Insulates the copper wire from the iron in one slot of a 200 V servo motor's stator.

- The slot is 90 long and lies between two teeth 9 wide, set 40° apart. Along each tooth it runs from 24.2 to 37.8 from the shaft axis, with corners of radius 0.75. Its mouth toward the bore is 3 wide and must stay open for a winding needle.
- The wire's first layer takes 12.6 of the 13.6 along each tooth.
- At each end of the core lies a moulded insulator 1.5 thick with the same slot shape. It has play on its pegs and needs centring.
- Windings reach 155 °C and are dipped in varnish.
- Nine slots in each of 5,000 motors: 45,000 a year.

The wire leaves 1 mm along the tooth, so the liner can be 0.5 mm thick at each end of the slot. I use that thickness all round as solid insulation.

PPSU stays stiff well above 155 °C. The section is the same from end to end, so a thin-walled profile cut to length does the job without a mould. It follows the slot from one tooth's shoe round to the other's and stops at both sides of the mouth, which leaves the needle its full 3 mm. The outer corners have the slot's 0.75 mm radius and the inner ones 0.25 mm.

I cut it to 92 mm. The 1 mm that stands out at each end enters the moulded insulator's slot. That centres the insulator and covers the joint where wire could otherwise reach the iron. Varnish then closes what gap remains.

CAD program (FreeCAD, mm):

```python
"""Slot liner."""

import math
import FreeCAD as App
import Part
from FreeCAD import Vector

STATOR_L = 90
TEETH = 9
TOOTH_W = 9
SLOT_IN, SLOT_OUT = 24.2, 37.8  # along a tooth, from the axis
SLOT_MOUTH = 3
SLOT_R = 0.75
LINER_T = 0.5  # solid insulation between wire and iron; varnish seals its joints with the end insulators
LINER_PROUD = 1


def polar(radius, angle):
    return radius * math.cos(math.radians(angle)), radius * math.sin(math.radians(angle))


def rotated(point, angle):
    cos, sin = polar(1, angle)
    return point[0] * cos - point[1] * sin, point[0] * sin + point[1] * cos


def lean(height, angle):
    return abs(height) * math.tan(math.radians(angle))


TOOTH_PITCH = 360 / TEETH


def slot_wall(inset, lip):
    """The corners of a slot that lies along +x, from one tooth's shoe to the other's; inset is measured into the slot."""
    side, near, far = TOOTH_W / 2 + inset, SLOT_IN + inset, SLOT_OUT - inset
    half = [rotated(p, -TOOTH_PITCH / 2) for p in ((near, TOOTH_W / 2 + lip), (near, side), (far, side), (far, lean(far, TOOTH_PITCH / 2)))]
    return [Vector(x, y, 0) for x, y in half + [(x, -y) for x, y in half[-2::-1]]]


def fillet_polyline(points, radius):
    """The edges of an open polyline, in order, with its inner corners rounded."""
    edges = []
    start = points[0]
    for before, corner, after in zip(points, points[1:], points[2:]):
        u = (before - corner).normalize()
        v = (after - corner).normalize()
        half_angle = u.getAngle(v) / 2
        setback = radius / math.tan(half_angle)
        a, b = corner + u * setback, corner + v * setback
        middle = corner + (u + v).normalize() * (radius / math.sin(half_angle) - radius)
        edges.append(Part.LineSegment(start, a).toShape())
        edges.append(Part.Arc(a, middle, b).toShape())
        start = b
    edges.append(Part.LineSegment(start, points[-1]).toShape())
    return edges


SHOE_LIP = lean(SLOT_IN, TOOTH_PITCH / 2) - SLOT_MOUTH / 2 / polar(1, TOOTH_PITCH / 2)[0] - TOOTH_W / 2
LINER_L = STATOR_L + 2 * LINER_PROUD

outer, inner = slot_wall(0, SHOE_LIP), slot_wall(LINER_T, SHOE_LIP)
edges = fillet_polyline(outer, SLOT_R)
edges.append(Part.LineSegment(outer[-1], inner[-1]).toShape())
edges += fillet_polyline(inner[::-1], SLOT_R - LINER_T)
edges.append(Part.LineSegment(inner[0], outer[0]).toShape())
liner = Part.Face(Part.Wire(edges)).extrude(Vector(0, 0, LINER_L))

result = liner
Part.show(result)
```
